- Soft end of a prosthetic finger, the part that touches what is gripped. The finger has no joint beyond it.
- Datum: the last joint's pin; z runs along the finger, the palm side is in front.
- It goes over a metal tang 6.6 mm wide that ends at z = 30. The tang's front face is 5.4 mm before the pin's axis up to z = 9.7, and 3.6 mm from z = 12 on. Its back face is 2.8 mm behind it, sloping forward from z = 18 to 0.6 mm before the axis at the tang's end.
- It butts on a shoulder at z = 7, 15.4 mm wide.
- Two M1.6 × 3 screws with 2.4 mm heads hold it: one in the front face at z = 24.5, one in the back at z = 13. Each needs 2 mm of thread.
- Neighbouring fingers are 20 mm away, centre to centre.
- Grip force 15 N, under a silicone glove.
- Quantity: 600 a year.

The tip has to give and grip, so it is moulded in NBR, with a core that leaves the tang's pocket. Where the tang lies behind it, the metal carries the 15 N and the rubber only spreads it.

At the shoulder the tip is 15.6 mm wide, so 4.4 mm stays free between fingers. It narrows to about 13 mm toward the end. Over the front of the tang there is about 2 mm of rubber or more from z = 12 on, and a little under 1 mm over its thicker root. Beyond the tang, from z = 30 to 42.3, it is solid rubber and gives most. With no further joint to bend, the end itself curves about 7 mm toward the palm and closes in a dome.

Each screw sits in a 2.5 mm well and clamps a 1 mm web of rubber, which leaves 2 mm of thread in the tang. One screw in front and one behind stop the tip from peeling off either way.

The model, in build123d:

```python
"""Fingertip."""

import cmath
import functools
import math
from bisect import bisect
from itertools import accumulate
from build123d import *

TANG_END = {"standard": 30, "long": 31, "short": 21}
FRONT_SCREW_Z = {"standard": 24.5, "long": 22.5, "short": 15.2}
TIP_SCREW_Z = {"standard": 13, "long": 13, "short": 10.8}
EYE_R = 6.4
TIP_Z = 7
TANG_HALF = 3.3
TANG_FRONT = -3.6
TANG_BACK = 2.8
EYE_PIN = (-3.9, 8.8)
EYE_PIN_FRONT = 1 - EYE_R
TIP_ROWS = {
    "standard": [(7, 7.8, -6.3, 6.8, 4), (12, 7.5, -6.2, 6.6, 3.5), (18, 7, -5.8, 6, 3), (25, 6.7, -5.9, 4.8, 2.6), (30, 6.9, -7.4, 3.2, 2.4), (34, 6.7, -8.8, 1.5, 2.2), (42.3, 6.3, -11.6, -2, 2.1)],
    "long": [(7, 7.8, -6.3, 6.8, 4), (12, 7.6, -6.2, 6.6, 3.5), (18, 7.2, -5.8, 6.2, 3), (27, 6.7, -5.8, 4.8, 2.6), (33, 7.1, -7.6, 3, 2.4), (37, 6.8, -8.8, 1.4, 2.2), (44.8, 6.4, -11.6, -2, 2.1)],
    "short": [(7, 7.8, -6.3, 6.8, 4), (11, 7.5, -6.1, 6.5, 3.5), (16, 6.9, -5.8, 5.5, 2.8), (20, 6.7, -6.6, 4.2, 2.5), (23.5, 6.5, -7.8, 2.7, 2.2), (31.3, 6.1, -10.6, -0.8, 2.1)],
}
TIP_DOME, SMALL_HEAD_HOLE = 7, 2.5
X, Y, Z = Vector(1, 0, 0), Vector(0, 1, 0), Vector(0, 0, 1)
CUT = Mode.SUBTRACT


def outline(*corners):
    """A sketch through corners, anticlockwise: (u, v) is sharp, (u, v, r) rounded, and any fourth value wraps the outline round a circle of radius r about (u, v)."""
    centres = [complex(*c[:2]) for c in corners]
    eyes = [c[2] if len(c) > 3 else 0 for c in corners]
    ways = []
    for k in range(len(corners)):
        span, rise = centres[k] - centres[k - 1], eyes[k] - eyes[k - 1]
        ways.append(span / complex(math.sqrt(abs(span) ** 2 - rise ** 2), rise))
    turns = []
    for corner, centre, eye, into, out in zip(corners, centres, eyes, ways, ways[1:] + ways[:1]):
        back = corner[2] * math.tan(abs(cmath.phase(out / into)) / 2) if len(corner) == 3 else 0
        turns.append([Vector(p.real, p.imag) for p in (centre - into * (back + 1j * eye), into, centre + out * (back - 1j * eye))])
    edges = []
    for (_, _, last), (start, way, end) in zip(turns[-1:] + turns, turns):
        if (start - last).length > 1e-6:
            edges.append(Edge.make_line(last, start))
        if (end - start).length > 1e-6:
            edges.append(Edge.make_tangent_arc(start, way, end))
    return Face(Wire(edges))


def across(axis, level=0):
    """The sketch plane square to an axis: its u and v are y, z across x; x, z across y; x, y across z."""
    return {"x": Plane.YZ.offset(level), "y": Plane.XZ.offset(-level), "z": Plane.XY.offset(level)}[axis]


def prism(axis, sketch, start, end, mode=Mode.ADD):
    """Extrudes a sketch along an axis between two levels."""
    return extrude(across(axis, start) * sketch, amount=abs(end - start), dir={"x": X, "y": Y, "z": Z}[axis] * math.copysign(1, end - start), mode=mode)


def turned(*profile, place=Location(), mode=Mode.ADD):
    """Revolves a profile of (radius, z) about the z axis of a place."""
    return revolve(place * (Plane.XZ * outline(*profile)), axis=Axis(Plane(place).origin, Plane(place).z_dir), mode=mode)


def at(point, along=Z, turn=0):
    """The place whose z axis runs along a direction. Its x axis is the upright, or x if it is upright itself, turned about z."""
    return Plane(point, x_dir=X if abs(along.Z) > 0.9 else Z, z_dir=along).location * Rot(0, 0, turn)


def hole(point, into, d, depth, chamfer=0):
    mouth = [(d / 2, chamfer), (d / 2 + chamfer, 0)] if chamfer else [(d / 2, 0)]
    turned((0, 0), (0, depth), (d / 2, depth), *mouth, place=at(point, into), mode=CUT)


def section(x, y0, y1, z0, z1, n, mid, side):
    """The outline across X at x: y0 to y1 wide at height mid, z0 to z1 high. n: 2 an ellipse, 6 nearly square; (above, below)."""
    y, half, edges, spans = (y0 + y1) / 2, (y1 - y0) / 2, [], 18
    for high, power in zip((z1 - mid, z0 - mid), n):
        turns = [k * math.pi / 400 for k in range(401)]
        rise = [abs(math.sin(t)) ** (2 / power) if 0 < k < 400 else 0 for k, t in enumerate(turns)]
        fine = [Vector(x, y + half * math.copysign(abs(math.cos(t)) ** (2 / power), math.cos(t)), mid + high * r) for t, r in zip(turns, rise)]
        run = [0, *accumulate((b - a).length for a, b in zip(fine, fine[1:]))]
        spots = [(bisect(run, s := run[-1] * k / spans) - 1, s) for k in range(1, spans)]
        points = [fine[0], *(fine[i] + (fine[i + 1] - fine[i]) * ((s - run[i]) / (run[i + 1] - run[i])) for i, s in spots), fine[-1]]
        ways = [Vector(0, 0, way * high).normalized() * (run[-1] / spans) for way in (1, -1)]
        edges.append(Edge.make_spline(points, ways, parameters=list(range(spans + 1)), scale=False))
    return Wire([edges[side < 0], Edge.make_line((x, y0, mid), (x, y1, mid))] if side else edges)


def even(rows):
    """Rows at even steps, on curves that pass through the given ones and never overshoot them."""
    flat = [(*r[:5], *(r[5] if isinstance(r[5], tuple) else (r[5], r[5])), r[6]) for r in rows]
    steps = [math.hypot(b[0] - a[0], max(abs(v - u) for u, v in zip(a[1:5], b[1:5]))) for a, b in zip(flat, flat[1:])]
    rates = [[(v - u) / h for u, v in zip(a, b)] for a, b, h in zip(flat, flat[1:], steps)]
    slopes = [rates[0], *([2 * p * q / (p + q) if p * q > 0 else 0 for p, q in zip(a, b)] for a, b in zip(rates, rates[1:])), rates[-1]]
    out, count = [], 26
    for i in range(count):
        s, k = i * sum(steps) / (count - 1), 0
        while k < len(steps) - 1 and s > steps[k]:
            s, k = s - steps[k], k + 1
        t, h = s / steps[k], steps[k]
        r = [(1 + 2 * t) * (1 - t) ** 2 * a + t * (1 - t) ** 2 * h * p + t * t * (3 - 2 * t) * b + t * t * (t - 1) * h * q for a, b, p, q in zip(flat[k], flat[k + 1], slopes[k], slopes[k + 1])]
        out.append((*r[:5], (r[5], r[6]), r[7]))
    return out


def body(rows, plane, wall=0.0, dome=0.0, side=0):
    """A smooth solid along the plane's X through rows (x, y0, y1, z0, z1, n, mid), closed by a dome of that depth at its far end.
    With wall: the room inside it. side: 1 or -1 gives only what lies above or below mid; a room then reaches 1 past it."""
    if wall:
        slope = lambda k, i: (rows[min(k + 1, len(rows) - 1)][i] - rows[max(k - 1, 0)][i]) / (rows[min(k + 1, len(rows) - 1)][0] - rows[max(k - 1, 0)][0])
        rows = [(r[0], *(r[i] + wall * math.hypot(1, slope(k, i)) * (1 if i % 2 else -1) for i in range(1, 5)), r[5], r[6] - side) for k, r in enumerate(rows)]
    if dome:
        x, y0, y1, z0, z1, n, mid = rows[-1]
        rows, drift = rows[:-1], (mid - rows[-2][6]) / (x - rows[-2][0])
        for f in (0.99, 0.97, 0.93, 0.87, 0.8, 0.7, 0.6, 0.5, 0.4, 0.3, 0.2, 0.1):
            back = dome * (1 - math.sqrt(1 - f * f))
            centre = mid - drift * back
            rows.append((x - back, y0 * f, y1 * f, centre + (z0 - mid) * f, centre + (z1 - mid) * f, n, centre))
    return Solid.make_loft([plane * section(*r, side) for r in even(rows)])


UPRIGHT = Plane((0, 0, 0), x_dir=Z, z_dir=Y)


def tang(size):
    return outline((EYE_PIN_FRONT, TIP_Z), (TANG_BACK, TIP_Z), (TANG_BACK, TANG_END[size] - 12, 6), (-0.6, TANG_END[size], 1), (TANG_FRONT, TANG_END[size], 1),
                   (TANG_FRONT, EYE_PIN[1] + 3.2, 3.5), (EYE_PIN_FRONT, EYE_PIN[1] + 0.9, 1))


@functools.cache
def tip_body(size):
    return body([(z, -half, half, front, back, n, (front + back) / 2) for z, half, front, back, n in TIP_ROWS[size]], UPRIGHT, dome=TIP_DOME)


def tip_screws(size):
    """Where each head bears, and the way out."""
    return [(Vector(0, TANG_FRONT - 1, FRONT_SCREW_Z[size]), -Y), (Vector(0, TANG_BACK + 1, TIP_SCREW_Z[size]), Y)]


size = "standard"

with BuildPart() as part:
    add(tip_body(size))
    prism("x", tang(size), -TANG_HALF, TANG_HALF, CUT)
    for seat, out in tip_screws(size):
        hole(seat, -out, 1.7, 1)
        hole(seat, out, SMALL_HEAD_HOLE, 6)

result = part.part
```
